Please design the housing for the balancer's springs. The datum is where the spring axis (x forward) crosses the trunnion axis (y).

The largest spring is 246 mm across. The springs push forward on a cover that seats at x 298, with a spigot 261.7 across and 8 long and eight M10 screws on a 280 circle. Behind them moves a plate 244 across, whose rear face comes back to x −189. The trunnions have feet 60 across that seat at y ±148, each held by one M16 screw on the axis. The bracket cheeks stand at y ±157.

The springs pull 26 kN. Each trunnion takes half, 31.5 mm outboard of its seat. Fitters must be able to jack the plate forward from behind while they connect the rod. Air has to move in and out with the plate. 300 a year.

A deep pot with bosses on its sides is a natural sand casting, and ductile iron holds the threads. The bore stays as cast at 256 mm, which leaves 5 mm round the largest spring. The floor lies at x −199 in the middle and −197 at the rim, 8 to 10 mm behind the plate.

Strength does not set the 18 mm wall: 26 kN on the ring is under 2 MPa. The trunnions do, as wall and boss together leave 20 mm of M16 thread. Drawn up to 100 kN, a 60 mm foot would lift at 100 x (60² + 17.5²) / (8 x 60) = 810 N m. It sees 13 kN x 31.5 mm = 410. Each foot sits in a pilot 3 mm deep.

The mouth widens to 304 mm for the cover's screws, so it has flats at ±148 to pass the cheeks by 9 mm.

Eight M8 threads through the closed end let the air move, and take the jacking screws. A pad on the side has two M8 threads for a lifting eye.

The model, in build123d:

```python
"""Drum."""

import math
from collections import namedtuple
from functools import cache
from build123d import *

STOCK, DRAFT, LEAD_IN = 3, 2, 0.8  # machining stock, degrees of draft, chamfer of a seat
FACED = -(STOCK + 1)
PLAY = 0.06
PITCH = {3: 0.5, 4: 0.7, 5: 0.8, 6: 1, 8: 1.25, 10: 1.5, 12: 1.75, 16: 2, 20: 2.5}
DRUM_R = 146
DRUM_BORE = 256
DRUM_BACK = -208
DRUM_FRONT = 298
DRUM_BOSS = 151
MOUTH_FLAT = 148  # the drum's mouth and cover have flats where they pass the cheeks
TRUNNION_SEAL = (60, 72, 8)
COVER_SPIGOT = 8


def near(y, x=0, z=0):
    return Plane((x, y, z), (1, 0, 0), (0, -1, 0))


def far(y, x=0, z=0):
    return Plane((x, y, z), (1, 0, 0), (0, 1, 0))


def ahead(x, y=0, z=0):
    return Plane((x, y, z), (0, 1, 0), (1, 0, 0))


def behind(x, y=0, z=0):
    return Plane((x, y, z), (0, 1, 0), (-1, 0, 0))


def polar(radius, angle):
    return radius * math.cos(math.radians(angle)), radius * math.sin(math.radians(angle))


def ring(pcd, count, start=0):
    return [polar(pcd / 2, start + 360 * k / count) for k in range(count)]


def grid(width, height, x=0, y=0):
    return sorted({(x + i * width / 2, y + j * height / 2) for i in (-1, 1) for j in (-1, 1)})


def outline(corners):
    """A sketch through corners (x, y); a third number rounds that corner, or chamfers it if negative."""
    if sum(a[0] * b[1] - a[1] * b[0] for a, b in zip(corners, [*corners[1:], corners[0]])) < 0:
        corners = corners[::-1]
    points, turns = [Vector(*c[:2]) for c in corners], []
    for k, (corner, p) in enumerate(zip(corners, points)):
        size = corner[2] if len(corner) > 2 else 0
        a, b = (points[k - 1] - p).normalized(), (points[(k + 1) % len(points)] - p).normalized()
        half = math.radians(a.get_angle(b)) / 2
        back = size / math.tan(half) if size > 0 else -size
        crown = [p + (a + b).normalized() * (size / math.sin(half) - size)] if size > 0 else []
        turns.append([p + a * back, *crown, p + b * back] if size else [p])
    edges = []
    for turn, following in zip(turns, [*turns[1:], turns[0]]):
        if len(turn) > 1:
            edges.append(Edge.make_three_point_arc(*turn) if len(turn) == 3 else Edge.make_line(*turn))
        if (turn[-1] - following[0]).length > 1e-6:
            edges.append(Edge.make_line(turn[-1], following[0]))
    return Face(Wire(edges))


def oblong(x0, x1, y0, y1, radius=0):
    return [(x0, y0, radius), (x1, y0, radius), (x1, y1, radius), (x0, y1, radius)]


def turn(profile, plane=Plane.XY, mode=Mode.ADD):
    """Revolves a profile of (radius, height) about the plane's normal."""
    revolve(plane.location * (Plane.XZ.location * outline(profile)), Axis(plane.origin, plane.z_dir), mode=mode)


def pad(corners, plane, height, mode=Mode.ADD):
    extrude(plane.location * outline(corners), height, dir=plane.z_dir, mode=mode)


def drafted(corners, plane, height, edge=0, draft=DRAFT):
    """A cast pad that rises from the plane with draft; edge rounds its top, or chamfers it if negative."""
    with BuildPart() as block:
        extrude(outline(corners), height, taper=draft)
        if edge:
            (fillet if edge > 0 else chamfer)(block.faces().sort_by(Axis.Z)[-1].edges(), abs(edge))
    return plane.location * block.part


def boss(d, plane, depth, edge=3):
    """A round cast boss, d across at the plane, that widens down into the casting."""
    turn([(0, 0), (d / 2, 0, edge), (d / 2 + depth * math.tan(math.radians(DRAFT)), -depth), (0, -depth)], plane)


Seat = namedtuple("Seat", "plane d height spigot fit", defaults=(0, 0))
Flat = namedtuple("Flat", "plane width length height")
Rim = namedtuple("Rim", "plane corners height")
Holes = namedtuple("Holes", "plane spots d depth thread pitch spot ream", defaults=(0, 0, None, False))
Keyseat = namedtuple("Keyseat", "plane width length depth")
Chamfer = namedtuple("Chamfer", "plane length")
Sinks = namedtuple("Sinks", "plane spots d")


def bore(plane, d, depth):
    """A fitting bore below the plane."""
    return Seat(plane.offset(-depth), d, depth, fit=depth)


def tapped(plane, spots, size, thread, through=False, pitch=0):
    pitch = pitch or PITCH[size]
    return Holes(plane, spots, size, thread if through else thread + 3 * pitch, thread, pitch)


def cutters(cut):
    """The solids that a machined feature takes away."""
    with BuildPart() as tool:
        if isinstance(cut, Flat):
            Box(cut.width, cut.length, cut.height, align=(Align.CENTER, Align.CENTER, Align.MIN))
        elif isinstance(cut, Rim):
            pad(cut.corners, Plane.XY, cut.height)
        elif isinstance(cut, Keyseat):
            with BuildSketch():
                SlotOverall(cut.length, cut.width)
            extrude(amount=cut.depth, both=True)
        elif isinstance(cut, Sinks):
            turn([(0, -2), (cut.d / 2 - 2, -2), (cut.d / 2 + 1, 1), (0, 1)])
        elif isinstance(cut, Chamfer):
            pad([(LEAD_IN + 1, 1), (-1, 1), (-1, -LEAD_IN - 1)], ahead(-cut.length / 2), cut.length)
        elif isinstance(cut, Seat):
            r, s, c = cut.d / 2, cut.spigot / 2, LEAD_IN
            wall = [(r, cut.fit - c), (r + c, cut.fit)] if cut.fit and not s else [(r, cut.height)]
            core = list(dict.fromkeys([(s - c, cut.height), (s - c, cut.fit), (s, cut.fit - c)])) if cut.fit and s else [(s, cut.height)]
            turn([(s, 0), (r, 0), *wall, *core])
        else:
            r, drill = cut.d / 2, (cut.d - cut.pitch) / 2
            mouth = [(r, 0), (cut.spot[0] / 2, 0), (cut.spot[0] / 2, cut.spot[1]), (0, cut.spot[1])] if cut.spot else [(r, 0), (0, 0)]
            floor = [(drill, -cut.depth), (drill, -cut.thread), (r, -cut.thread)] if 0 < cut.thread < cut.depth else [(r, -cut.depth)]
            turn([(0, -cut.depth), *floor, *mouth])
    return [cut.plane.location * Pos(*spot) * tool.part for spot in getattr(cut, "spots", [(0, 0)])]


def machine(cuts):
    if cuts:
        add([tool for cut in cuts for tool in cutters(cut)], mode=Mode.SUBTRACT)


DRUM_SCREWS, TRUNNION_D, TRUNNION_DEPTH = ring(280, 8, 22.5), TRUNNION_SEAL[0], 3
TRUNNION_PLANES = [near(TRUNNION_DEPTH - DRUM_BOSS), far(DRUM_BOSS - TRUNNION_DEPTH)]
DRUM_VENTS, END_DRAFT, EYE_THREADS = ring(210, 8, 22.5), 1.2, tapped(near(-128), grid(0, 26, 0, 101), 8, 12)
DRUM_CUTS = [tapped(behind(DRUM_BACK - 3), DRUM_VENTS, 8, 15, through=True),  # vents, which also take jacking screws to unload the crank pin
             Seat(ahead(DRUM_FRONT), 330, 10), bore(ahead(DRUM_FRONT), DRUM_BORE + 6, COVER_SPIGOT + 2), tapped(ahead(DRUM_FRONT), DRUM_SCREWS, 10, 23),
             *[Flat(plane, 50, 90, 8) for plane in (near(-MOUTH_FLAT, DRUM_FRONT - 16), far(MOUTH_FLAT, DRUM_FRONT - 16))],
             *[cut for plane in (near(-DRUM_BOSS), far(DRUM_BOSS)) for cut in (Seat(plane, 110, 8), bore(plane, TRUNNION_D + PLAY / 2, TRUNNION_DEPTH))],
             *[tapped(plane, [(0, 0)], 16, 20.5, through=True) for plane in TRUNNION_PLANES], EYE_THREADS]
DRUM_SINKS = [*[Sinks(behind(DRUM_BACK - 3 + abs(y) * math.tan(math.radians(END_DRAFT))), [(y, z)], 9) for y, z in DRUM_VENTS], Sinks(EYE_THREADS.plane, EYE_THREADS.spots, 9)]


@cache
def drum_casting():
    with BuildPart() as drum:
        turn([(0, DRUM_BACK - 4), (DRUM_R - 1, DRUM_BACK - 4, 30), (DRUM_R, DRUM_FRONT - 34, 10), (152, DRUM_FRONT - 26, 6), (152, DRUM_FRONT + STOCK, FACED), (0, DRUM_FRONT + STOCK)], ahead(0))
        for plane in (near(-DRUM_BOSS - STOCK), far(DRUM_BOSS + STOCK)):
            boss(96, plane, 22, 0)
            fillet(drum.edges(Select.NEW), 5)
        add(drafted(oblong(-14, 14, 70, 128, 6), near(-60), 68, 3))  # pad for a lifting eye
        fillet(drum.edges(Select.NEW), 5)
        for side in (-1, 1):  # draft on the closed end
            split(bisect_by=Plane((DRUM_BACK - 3, 0, 0), z_dir=polar(1, side * END_DRAFT)))
        turn([(0, DRUM_BACK + 9), (DRUM_BORE / 2, DRUM_BACK + 11, 12), (DRUM_BORE / 2, DRUM_FRONT + STOCK), (0, DRUM_FRONT + STOCK)], ahead(0), Mode.SUBTRACT)
    return drum.part


with BuildPart() as drum:
    add(drum_casting())
    machine(DRUM_CUTS)
    machine(DRUM_SINKS)

result = drum.part
```
